Four lines, 7, 7, 6.5 and 8 mm thick, arrive along a robot's forearm and have to get over the wrist motor. Give them something to be tied to.

Datum: the wrist axis and the flat plate on which the motor stands. The motor is 60 mm square and 152 mm high, and its plugs are on the far side. The plate has two M6 threads, 16 mm apart, 141 mm before the axis, and it ends 160 mm before the axis. The lines should come up in front of the motor, pass at least 30 mm above it and be carried just past the axis. From there two drop to the plugs and two to the tool.

As the wrist turns, the lines tug with perhaps 50 N in any direction. The motor must come out upward once the support is unscrewed.

A single folded strip is enough. It is laser cut from 7.94 mm S235, 36 mm wide, so that the four lines, 28.5 mm together, lie side by side on it.

The strip has a foot, an upright and an arm. The upright stands 95 mm before the axis, about 60 mm clear of the motor. It is 197 mm high, which leaves 37 mm between motor and arm. The arm reaches 105 mm from the upright's middle and so ends 10 mm past the axis.

The foot runs 60 mm back from the upright and stays on the plate. Its two 6.6 mm holes lie 46 mm back, clear of the bend, where a key comes straight down.

A tug of 50 N at the arm's end bends the upright most when it slants, square to the line from there to the upright's foot. That line is √(105² + 193²) = 220 mm long, which makes 50 × 220 / 378 = 29 MPa. Across the two holes in the foot, where the section modulus is only 240 mm³, a tug up and back makes up to 50 × 245 / 240 = 51 MPa. S235 yields at 235. The thickness is there against shaking rather than breaking. The bends have an inside radius of 12 mm. The lines pass over the outside of the upper one, a round of 20 mm with no edge to chafe them; as that is tight for a line of 8 mm, they are tied in a wider bow.

The model, in build123d:

```python
"""Wrist cable bracket. The origin is on the motor's plate at the middle of the upright, 95 before the wrist axis; y runs toward the axis, z up."""

from build123d import *

BOTH = (-1, 1)
MIDDLE = [(0, 0)]
CUT = Mode.SUBTRACT


def pair(dx, dy, x=0.0, y=0.0):
    return [(x + i * dx / 2, y + i * dy / 2) for i in BOTH]


def shifted(points, x, y):
    return [(u + x, v + y) for u, v in points]


T8 = 7.94
CLEAR = {3: 3.4, 4: 4.5, 5: 5.5, 6: 6.6, 8: 9, 10: 11, 12: 13.5, 16: 17.5, 20: 22}
ELBOW_GALLOWS = dict(at=-245, w=60, h=196, arm=385, foot=60, bolts=pair(36, 0, 0, -46))
HOLDER_BOLTS = pair(46, 0)
GALLOWS_HOLDER = ELBOW_GALLOWS["arm"] - 10
WRIST_GALLOWS = dict(at=-95, w=36, h=197, arm=105, foot=60, bolts=pair(16, 0, 0, -46))


def drilled(d, at=MIDDLE, face=Location()):
    with Locations(*[face * Pos(x, y) for x, y in at]):
        Hole(d / 2)


def folded(plane, thickness, *points):
    """The section of a folded sheet along its middle line; the inside radius is one and a half thicknesses."""
    with BuildSketch(plane) as section:
        with BuildLine():
            FilletPolyline(*points, radius=2 * thickness)
        trace(line_width=thickness)
    return section.sketch


size = WRIST_GALLOWS
slot = None

top = size["h"] - T8 / 2
with BuildPart() as p:
    extrude(folded(Plane.YZ, T8, (-size["foot"], T8 / 2), (0, T8 / 2), (0, top), (size["arm"], top)), size["w"] / 2, both=True)
    drilled(CLEAR[6], size["bolts"])
    if slot:
        with BuildSketch(Plane.XY.offset(size["h"])):
            with Locations((0, slot[2] - size["at"])):
                RectangleRounded(slot[0], slot[1], 8)
        extrude(amount=-T8, mode=CUT)
        drilled(5, shifted(HOLDER_BOLTS, 0, GALLOWS_HOLDER))

result = p.part
```
